This right half closes a breaker pole's case; one design must serve all three poles. Positions in mm: x from the pole's left face, u forward from the rail floor, z up from the underside.

- Pole width 27; seam at x 13.5, but 7.7 round the upper terminal screw.
- Spigots of the left half, 4.5 across at the seam, reach in to x 22.5 round rivets at (u, z) (40.5, 95.5), (5.5, 46.5), (6.5, 100), (5.5, 11) and (36, 18.5).
- A contact flag must be visible from the front at x 19 to 25, z 37.7 to 40.7. A clear film, 6.8 by 6 and 0.5 thick, is glued behind this window; it keeps arc gas in and probes out.
- Pegs of the front covers enter at x 20.5: barbed ones, 3 by 3.3, at z 48.6 or 69.5, catching at u 67; pressed ones, 3.28 by 3.48, at z 69.5.
- A magnet frame, 17 long and 10 wide, lies on the side wall. Its axis runs through u 55, z 50, at 138 degrees from forward, and it starts 34 from there.
- A snap switch has 2 mm holes at u 61.5, z 37.35 and 43.85.
- Only the right-hand pole has a neutral terminal, low at the front.
- Arcs burn inside. 180,000 a year.

Most of what this half holds lies flat against its side wall, so I mould it across the pole in PA6-GF30 V0, an insulating, flame-retardant grade. Seats and pegs then stand along the draw.

The flag window and the two snap sockets face forward and cannot be drawn that way. They all open in the same direction, so one slide forms the three. The sockets are 3.2 by 3.4 mm, with ledges behind them for the barbs.

The magnet frame is pressed into a seat 3 mm deep and 9.92 mm wide, 0.08 mm tighter than the frame. Two 1.9 mm pegs locate the switch. Both can be fitted and wired while the lid is still open.

Deep sockets take the spigots with less than 0.1 mm of play all round, so the seam follows a long path before it reaches a rivet.

A pocket in the lower front corner takes either the neutral terminal or a blank plug. That keeps one tool for all three poles.

The part in FreeCAD (millimetres):

```python
"""Lid."""

import FreeCAD as App
import Part
from FreeCAD import Vector
from math import cos, radians, sin, sqrt, tan

PITCH = 27
HEIGHT = 110
WALL = 1.5
RIB = 1.4
DRAFT = 0.6
PLAY = 0.1
SEAM = PITCH / 2
FAR = PITCH - WALL
SHOULDER, NOSE, NOSE_LO, NOSE_HI = 44, 73, 32.5, 77.5  # DIN 43880 nose, 45 high
RAIL_LO, RAIL_HI, RAIL_LIP = 37.25, 72.75, 1.6  # EN 60715 hat rail, 35 +-0.3 wide, lips 1 or 1.5
STEP_BACK, STEP_FRONT, STEP_LO, STEP_HI = 62, 70, 63, 74  # seat of the front cap
AXLE, DRUM_R, DRUM_X = (70, 55), 6, (1.7, 12)
POLE_RIVETS, STACK_RIVETS = [(40.5, 95.5), (5.5, 46.5), AXLE], [(6.5, 100), (5.5, 11), (36, 18.5)]
WALLED_RIVETS = POLE_RIVETS[:2] + STACK_RIVETS
RIVET_D = 2.5
RIVET_SEAT = 1
BOSS_R = 3.3
SPIGOT_X = 22.5
AXLE_SLEEVE_X = 17.5
AXLE_SLEEVE_R = 2.3
DUCT_U = -2.6
DUCT_Z = (4.2, 20)
SKIN_T = 0.9
LIP_X = SEAM + 3
LIP_TOP = 46
OVALS = [(30, 92.3), (37.2, 43)]
WINDOW = (19, 25, 37.7, 40.7)
HOOK_X, HOOK_LO, HOOK_HI, HOOK_CATCH, SOCKET = 20.5, 48.6, 69.5, 67, (3.2, 3.4)  # snap sockets
WEDGE_U, BLOCK_X, BLOCK_U, POCKET_LO, POCKET_HI, SLIDER_STROKE = -4.9, 4.3, -3.8, 23.5, 35.5, 3.2
OUTLINE = [(0, 0), (WALL, 0), (WALL, 2.7), (8.7, 2.7), (8.7, 0), (SHOULDER, 0, 1), (SHOULDER, NOSE_LO), (NOSE, NOSE_LO, 0.8),
           (NOSE, STEP_LO), (STEP_FRONT, STEP_LO), (STEP_FRONT, STEP_HI), (STEP_BACK, STEP_HI), (STEP_BACK, NOSE_HI),
           (SHOULDER, NOSE_HI), (SHOULDER, HEIGHT, 1.3), (-0.6, HEIGHT), (-0.6, 100.5), (0, 100.5)]
ROOM = [(WALL, DUCT_Z[0]), (9.8, DUCT_Z[0]), (9.8, WALL), (SHOULDER - WALL, WALL), (SHOULDER - WALL, NOSE_LO + WALL),
        (NOSE - WALL, NOSE_LO + WALL), *[(u - WALL, z - WALL) for u, z, *_ in OUTLINE[8:15]], (WALL, HEIGHT - WALL)]
TOP_X = 7.7
TOP_Z = 104
BOTTOM_Z = 6
TONGUE_U = 22.3
TONGUE_T = 2
TONGUE_FACE = TONGUE_U + TONGUE_T / 2
CAGE_RIBS = (14.5, 20, 25, 30)
CAGE_T = 1.8
OPENING = 9.6
CAGE_HALF = (OPENING + CAGE_T) / 2
CAGE_ROOM = (ROOM[1][0], 37)
CAGE_GUIDE = CAGE_HALF + CAGE_T / 2 + PLAY
BRACKET_Z = 95
SOLENOID = (34.6, 23.5)
YOKE_T = 1.5
YOKE_W = 12.2
COIL_WIRE = 2.8
COIL_R = 6
CHAMBER_FRONT = 31.4
ROOF_T = 2
TIP, TIP_SIZE, HORN_U, HORN_T, RUNNER_T = (27.9, 52), (4, 3.4, 1), 23.2, 1.5, 1
SILL = TIP[1] - TIP_SIZE[2]
FEED_U = SOLENOID[0] + COIL_R + (COIL_WIRE + HORN_T) / 2
HORN = [(HORN_U + HORN_T / 2, 17.5), (HORN_U + HORN_T / 2, SILL - HORN_T / 2), (FEED_U, SILL - HORN_T / 2), (FEED_U, 44.2)]
TAIL_Z = BRACKET_Z - (TONGUE_T + RUNNER_T) / 2
RUNNER = [(3.2, 21), (3.2, 40.8), (11, 43.6), (20.5, 58), (20.5, 69.5), (10.5, 76), (10.5, TAIL_Z), (30, TAIL_Z)]
PLATE_Z = (21.8, 38.8)
RESISTOR_X = 7.2
FORMER_Z = (68.4, 92.4)
JACKET = (10, 30.8)
MAGNET_X = 18.2
MAGNET_ANGLE = 138
MAGNET_R = 34
FRAME_L = 17
FRAME_W = 10
ARMATURE_PIN = 3
SWITCH = (56.5, 40.6)
SWITCH_HOLES = [(5, -3.25), (5, 3.25)]
PIVOT = (55, 50)
PIN_D = 2.5
PIN_END = 0.4
OPEN = 13
FEELER_Z = 64
LINK_D = 1.5
LINK_X = 14.5
ARM_Z = (3, 8)
FLAP_U = 86
SLIDER_T = 0.8
NEUTRAL_X = 21.5
NEUTRAL_HOLE = (32.6, 12.9)  # keeps the neutral contact 5.5 mm clear of the lower tongue
NEUTRAL = [(24, 0), (36, 0), (SHOULDER, 0), (SHOULDER, 8), (40, 8), (31, 17), (24, 10)]
NEUTRAL_POCKET = [(NEUTRAL[0][0], -1), (SHOULDER + 1, -1), (SHOULDER + 1, NEUTRAL[3][1]), *NEUTRAL[4:]]
BAR_U = (64.5, 67.5)
BAR_T = 0.8
LEAD_NOTCH = SEAM + 4


def side(u, z, x):
    """(u, z), drawn along x"""
    return Vector(x, -u, z)


def front(x, z, u):
    """(x, z), drawn along u"""
    return Vector(x, -u, z)


def plan(x, y, z):
    """(x, y), drawn along z"""
    return Vector(x, y, z)


def turned(point, angle, about=(0, 0)):
    c, s = cos(radians(angle)), sin(radians(angle))
    return (about[0] + point[0] * c - point[1] * s, about[1] + point[0] * s + point[1] * c)


ROOF_Z = turned((-30.5, ARM_Z[1] - 1), -OPEN, PIVOT)[1] + 0.97


def box(a0, a1, b0, b1):
    return [(a0, b0), (a1, b0), (a1, b1), (a0, b1)]


def rectangle(width, height, a, b):
    """A box round its centre (a, b)."""
    return box(a - width / 2, a + width / 2, b - height / 2, b + height / 2)


def slanted(corners):
    """Corners given from the pivot along the magnet's axis."""
    return [turned(corner, MAGNET_ANGLE, PIVOT) for corner in corners]


def knots(corners, inset, depth, view):
    """Start, apex and end of every corner of a polygon that is moved in by inset."""
    points = [Vector(c[0], c[1], 0) for c in corners]
    found = []
    for i, point in enumerate(points):
        a = (point - points[i - 1]).normalize()
        b = (points[(i + 1) % len(points)] - point).normalize()
        apex = point + Vector(-a.y - b.y, a.x + b.x, 0) * (inset / (1 + a.dot(b)))
        radius = corners[i][2] - inset if len(corners[i]) == 3 else 0
        found.append([view(p.x, p.y, depth) for p in (apex - a * radius, apex, apex + b * radius)])
    return found


def cap(ring):
    """The flat face inside a ring of knots."""
    edges = []
    for i, (a, apex, b) in enumerate(ring):
        if a.distanceToPoint(b) > 1e-6:
            centre = a + b - apex
            edges.append(Part.Arc(a, centre + (apex - centre) * sqrt(0.5), b).toShape())
        edges.append(Part.LineSegment(b, ring[(i + 1) % len(ring)][0]).toShape())
    return Part.Face(Part.Wire(edges))


def prism(start, end, taper, corners, view=side, neutral=None):
    """A counterclockwise polygon at start, drawn to end; it narrows by taper degrees.

    A third number rounds a square corner. The polygon has its true size at neutral, or else at start.
    """
    if not taper:
        return cap(knots(corners, 0, start, view)).extrude(view(0, 0, end) - view(0, 0, start))
    if neutral is None:
        neutral = start
    slope = tan(radians(taper)) * (1 if end > start else -1)
    low = knots(corners, (start - neutral) * slope, start, view)
    high = knots(corners, (end - neutral) * slope, end, view)
    faces = [cap(low), cap(high)]
    for i in range(len(corners)):
        a, apex, b = low[i - 1]
        c, _, d = high[i - 1]
        faces.append(Part.Face(Part.makePolygon([b, low[i][0], high[i][0], d, b])))
        if len(corners[i - 1]) == 3:
            centre = a + b - apex
            axis = (a - centre).cross(b - centre)
            faces.append(Part.LineSegment(a, c).toShape().revolve(centre, axis, 90))
    return Part.makeSolid(Part.Shell(faces))


def layer(start, end, taper, *profiles, view=side):
    """Prisms from start to end; they narrow by taper degrees."""
    return [prism(start, end, taper, profile, view) for profile in profiles]


def pins(start, end, taper, radius, *centres, view=side, seam=1):
    """Round pins from start to end; their seam lies along the view's first axis, or against it."""
    height = abs(end - start)
    way = (view(0, 0, end) - view(0, 0, start)).normalize()
    first = view(1, 0, 0) * seam
    rotation = App.Rotation(first, way.cross(first), way, "ZXY")
    solids = []
    for centre in centres:
        if taper:
            pin = Part.makeCone(radius, radius - height * tan(radians(taper)), height)
        else:
            pin = Part.makeCylinder(radius, height)
        pin.Placement = App.Placement(view(centre[0], centre[1], start), rotation)
        solids.append(pin)
    return solids


def across(depth):
    """Turns a depth from the shell's own side face into x."""
    return PITCH - depth


def seam_step():
    """Round the upper terminal the seam steps over to the screw's axis."""
    return [(-2, 108.2), (3, 108.2), (3, 106), (30, 106), (30, 98.3), (46, 98.3), (46, 112), (-2, 112)]


def half_body():
    """The solid outside of the shell."""
    x = across
    body = prism(TOP_X, x(0), DRAFT, OUTLINE, neutral=SEAM)
    beyond = Part.makeBox(SEAM - TOP_X, NOSE + 5, HEIGHT + 5, Vector(TOP_X, -NOSE - 2, -2))
    body = body.cut(beyond.cut(prism(TOP_X, SEAM, -DRAFT, seam_step())))
    # wedge with the fixed rail hook
    body = body.fuse(prism(SEAM, x(WALL), DRAFT, [
        (1, 109), (-0.3, 109), (WEDGE_U, 78), (WEDGE_U, 73), (-2.8, 71), (-RAIL_LIP, 71), (-RAIL_LIP, RAIL_HI), (1, RAIL_HI)]))
    # pad in the rail's trough
    body = body.fuse(prism(SEAM, x(5), DRAFT, [(1, 57.5), (1, 67.4), (0, 67.4), (-1.7, 67), (-1.7, 58), (0, 57.5)]))
    # slider block
    body = body.fuse(prism(SEAM, x(BLOCK_X), DRAFT, [(1, 0), (1, RAIL_LO), (-2.6, RAIL_LO), (BLOCK_U, 36.5), (BLOCK_U, 0)]))
    # slider guides
    body = body.fuse(layer(x(2.6), x(BLOCK_X), 0, box(-3.6, -1.3, 0.5, 10), box(-3.6, -1.3, 26, 36)))
    # cored under them
    body = body.cut(prism(x(BLOCK_X), x(8.8), DRAFT, box(-1.3, 0, DUCT_Z[1] + 1.2, 36)))
    # relief at the edge of the rail floor
    return body.cut(prism(x(0), x(2), 0, box(-1, 0.4, 43, 53)))


def cage_ribs(low, high):
    """They guide a cage and take the screwdriver's torque."""
    return [box(u - RIB / 2, u + RIB / 2, low, high) for u in CAGE_RIBS]


def hollow_out(lid):
    x, gap = across, 0.3
    lid = lid.cut(prism(x(WALL), x(PITCH - TOP_X + 1), -DRAFT, ROOM))
    # core of the wedge
    lid = lid.cut(prism(x(3), SEAM, -DRAFT, [(2, 74.2), (2, 95), (-0.9, 95), (-3.4, 78), (-3.4, 74.2)]))
    back, roof, tongue, horn = CAGE_ROOM[0], BOTTOM_Z + 4.5, TONGUE_U - TONGUE_T / 2 - gap, HORN[0][1] - gap
    bosses = pins(x(WALL), SEAM, DRAFT, BOSS_R, WALLED_RIVETS[0], *WALLED_RIVETS[3:])
    bosses += pins(x(WALL), SEAM, DRAFT, BOSS_R, *WALLED_RIVETS[1:3], seam=-1)
    bosses += layer(x(WALL), SEAM, DRAFT, *[box(1, u, z - 2, z + 2) for u, z in WALLED_RIVETS[1:3]])
    # Walls that keep the arc gas from the supply terminal and its tongue
    walls = layer(
        x(WALL), SEAM, DRAFT,
        [(back - RIB, 3.5), (back, 3.5), (back, roof), (tongue, roof), (tongue, 16.1), (HORN_U + 1, 16.1), (HORN_U + 1, horn),
         (tongue - RIB, horn), (tongue - RIB, roof + RIB), (back - RIB, roof + RIB)],
        box(TONGUE_FACE + gap, CAGE_ROOM[1], roof, roof + RIB))
    lid = lid.fuse(bosses + walls)
    for middle, low, high in ((TOP_X, TOP_Z - 4.4, HEIGHT - 1), (SEAM, 1, BOTTOM_Z + 4.6)):
        # a thicker wall keeps the screw heads from a finger
        lid = lid.fuse(prism(x(WALL), middle, DRAFT, box(SHOULDER - 2.6, SHOULDER - 1, low, high)))
    # fences with a lead-in for arc chute, runner, fixed contact and partition
    return lid.fuse(layer(
        x(WALL), x(3), 10,
        *[box(u, u + 4, PLATE_Z[0] - PLAY - RIB, PLATE_Z[0] - PLAY) for u in (7, 16)],
        box(RUNNER[3][0] - 0.55 - RIB, RUNNER[3][0] - 0.55, 59, 65),
        box(HORN_U + HORN_T + 0.05, HORN_U + HORN_T + 0.05 + RIB, 28, 40),
        box(26.3, 26.3 + RIB, 44, SILL - HORN_T),
        box(CHAMBER_FRONT + RIB + PLAY, CHAMBER_FRONT + 2 * RIB + PLAY, 53, 61),
        box(23, CHAMBER_FRONT, ROOF_Z + ROOF_T + 0.05, FORMER_Z[0] - PLAY)))


def exhaust():
    # The gas passes behind the rivet and leaves downward, clear of conductor and slider
    return layer(across(BLOCK_X + 1), SEAM, -DRAFT,
                 box(DUCT_U, 2, DUCT_Z[0] + PLAY, DUCT_Z[1]),
                 *[box(u, u + 2.3, 2, DUCT_Z[0] + 1) for u in (2.2, 5.8)])


def rivet_bores():
    bores = []
    for start, centres in ((SPIGOT_X, WALLED_RIVETS), (AXLE_SLEEVE_X, [AXLE])):
        bores += pins(start + PLAY, across(0), -DRAFT, (RIVET_D + PLAY) / 2, *centres)
    return bores


def rivet_seats():
    x, (u, z) = across, POLE_RIVETS[0]
    seats = pins(x(0), x(RIVET_SEAT), 0, 2.6, *POLE_RIVETS, *STACK_RIVETS)
    return seats + layer(x(0), x(RIVET_SEAT), 0, box(u, SHOULDER + 1, z - 2.1, z + 2.1))


def oval(u, z, length, width, depth):
    """An upright slot in the side face."""
    r, h, x = width / 2, (length - width) / 2, across(0)
    a, b, c, d = side(u + r, z - h, x), side(u + r, z + h, x), side(u - r, z + h, x), side(u - r, z - h, x)
    edges = [Part.LineSegment(a, b), Part.Arc(b, side(u, z + h + r, x), c),
             Part.LineSegment(c, d), Part.Arc(d, side(u, z - h - r, x), a)]
    return Part.Face(Part.Wire([e.toShape() for e in edges])).extrude(Vector(-depth, 0, 0))


def pierce(lid):
    x = across
    lid = lid.cut(exhaust())
    # room for the blade that draws the slider
    lid = lid.cut(prism(x(10), SEAM, -DRAFT, box(BLOCK_U - 1, -0.5, -1, 2.2)))
    # under the front cap a key reaches the trip screws
    lid = lid.cut(prism(SEAM + 1, SEAM, -DRAFT, box(STEP_FRONT - 2, STEP_FRONT + 1, STEP_LO + PLAY, FEELER_Z + 1.2)))
    # bore of the pivot pin
    lid = lid.cut(pins(x(WALL - PIN_END), x(5), 0, PIN_D / 2 + 0.02, PIVOT))
    # trough of the slider spring
    lid = lid.cut(pins(POCKET_LO, POCKET_HI, 0, 3.7, (SEAM, -BLOCK_U), view=plan, seam=-1))
    # room for the slider's tab
    lid = lid.cut(prism(x(SEAM - 3.7), SEAM, -DRAFT, box(BLOCK_U - 1, -0.5, POCKET_HI - SLIDER_T - SLIDER_STROKE, POCKET_HI)))
    for middle, z, face, inward in ((TOP_X, TOP_Z, HEIGHT, -1), (SEAM, BOTTOM_Z, 0, 1)):
        lid = lid.cut(pins(SHOULDER - 3, SHOULDER + 1, 0, 3.5, (middle, z), view=front, seam=-1))
        # conductor funnel
        lid = lid.cut(prism(face - 0.2 * inward, face + 1.7 * inward, 20, box(middle - 5.5, middle + 5.5, -22, -11), plan))
    # groove for a marker tag
    groove = [(a, b, 0.6) for a, b in rectangle(12, 2.6, TOP_X, -7.5)]
    lid = lid.cut(prism(HEIGHT - 0.4, HEIGHT + 1, 0, groove, plan))
    lid = lid.cut(rivet_bores())
    lid = lid.cut(rivet_seats())
    return lid.cut([oval(u, z, 8.2, 6.8, 0.4) for u, z in OVALS])


def lid_windows():
    return [box(*WINDOW), rectangle(*SOCKET, HOOK_X, HOOK_LO), rectangle(*SOCKET, HOOK_X, HOOK_HI)]


su, sz = SOLENOID
lid = hollow_out(half_body())
# tapered rebate for the base's lip
lid = lid.cut(prism(LIP_X + 2 * PLAY, SEAM, -1.5, box(SHOULDER, NOSE - SKIN_T, NOSE_LO + SKIN_T, LIP_TOP)))
# handle cheek
cheek = pins(DRUM_X[1] + 0.2, SEAM + 1, 0, DRUM_R, AXLE, seam=-1)[0]
lid = lid.fuse(cheek.common(prism(DRUM_X[1] + 0.2, SEAM + 1, 0, box(NOSE - WALL, FLAP_U, 0, HEIGHT))))
boss = pins(FAR, DRUM_X[1] + 0.2, DRAFT, BOSS_R, AXLE)[0]
lid = lid.fuse(boss.common(prism(FAR, DRUM_X[1] + 0.2, DRAFT, box(0, NOSE - 0.6, 0, HEIGHT))))
# pivot seat
lid = lid.fuse(pins(FAR, 23, 0, 2.7, PIVOT))
# pegs that locate the cut-off switch, and a seat that grips the magnet frame
lid = lid.fuse(pins(FAR, FAR - 3, 0, 0.95, *[turned(hole, 0, SWITCH) for hole in SWITCH_HOLES]))
frame_u = MAGNET_R + FRAME_L / 2
frame_seat = prism(FAR, FAR - 3, 0, slanted(rectangle(FRAME_L + 2 * RIB, FRAME_W + 2 * RIB, frame_u, 0)))
lid = lid.fuse(frame_seat.cut(prism(FAR, FAR - 3, 0, slanted(rectangle(FRAME_L + PLAY, FRAME_W - 0.08, frame_u, 0)))))
# seat of the yoke
yoke_seat = prism(FAR, FAR - 1.5, 0, rectangle(YOKE_W + 2.6, YOKE_T + 2.6, su, sz + YOKE_T / 2))
lid = lid.fuse(yoke_seat.cut(prism(FAR, FAR - 1.5, 0, rectangle(YOKE_W + 4 * PLAY, YOKE_T + 4 * PLAY, su, sz + YOKE_T / 2))))
# takes the arm's thrust off the armature's pin
lid = lid.fuse(prism(FAR, MAGNET_X - 1.2, DRAFT, slanted(
    [(22.5, ARMATURE_PIN / 2), (25.5, ARMATURE_PIN / 2), (25.5, 3.8), (22.5, 3)])))
# holds the resistor down
lid = lid.fuse(prism(FAR, RESISTOR_X + JACKET[0] / 2 + PLAY, DRAFT, box(7, 7 + RIB, 79, 90)))
# keeps the link in
lid = lid.fuse(prism(FAR, LINK_X + LINK_D / 2 + PLAY, DRAFT, box(61.3, 62.7, 55, 61)))
# ridge behind the neutral bar
lid = lid.fuse(prism(SEAM, SEAM + 6, DRAFT, box(STEP_BACK - 0.5, BAR_U[0] - 0.05, STEP_HI - 0.5, STEP_HI + BAR_T - PLAY)))
# the neutral leads come out here, onto the bar's top
lid = lid.cut(prism(LEAD_NOTCH, SEAM, -DRAFT, box(STEP_BACK - 2, STEP_BACK + 1, STEP_HI + BAR_T, NOSE_HI - WALL - PLAY)))
# beside the upper cage
lid = lid.fuse(layer(FAR, TOP_X + CAGE_GUIDE, DRAFT, *cage_ribs(TOP_Z - 5, HEIGHT - 1)))
# beside the lower cage, and walls of the neutral pocket
lid = lid.fuse(layer(
    FAR, SEAM + CAGE_GUIDE, DRAFT, *cage_ribs(1, BOTTOM_Z + 5),
    [(22.7, 1), (43, 1), (43, 9.3), (40.6, 9.3), (37.5, 12.4), (37.5, 18.8), (31, 18.8), (22.7, 10.5)]))
lid = lid.cut(prism(NEUTRAL_X, PITCH, -DRAFT, NEUTRAL_POCKET))
lid = lid.cut(pins(NEUTRAL_X - 2, NEUTRAL_X, 0, 0.8, NEUTRAL_HOLE))
for z, wall in ((HOOK_LO, NOSE), (HOOK_HI, STEP_FRONT)):  # ledges of the snap sockets
    lid = lid.fuse(layer(
        FAR, HOOK_X - 1.6, DRAFT,
        box(HOOK_CATCH, wall - 1, z - 1.7 - RIB, z - 1.7),
        box(HOOK_CATCH, wall - 1, z + 1.7, z + (3.5 if z == HOOK_HI else 6))))
lid = lid.cut(layer(HOOK_CATCH, NOSE + 1, 0, *lid_windows(), view=front))
lid = lid.cut(pins(SPIGOT_X + 0.2, SEAM, -DRAFT, 2.22, *WALLED_RIVETS))
lid = lid.cut(pins(AXLE_SLEEVE_X + 0.2, DRUM_X[1], -DRAFT, AXLE_SLEEVE_R - PLAY, AXLE))
lid = pierce(lid)

result = lid.removeSplitter()
Part.show(result)
```
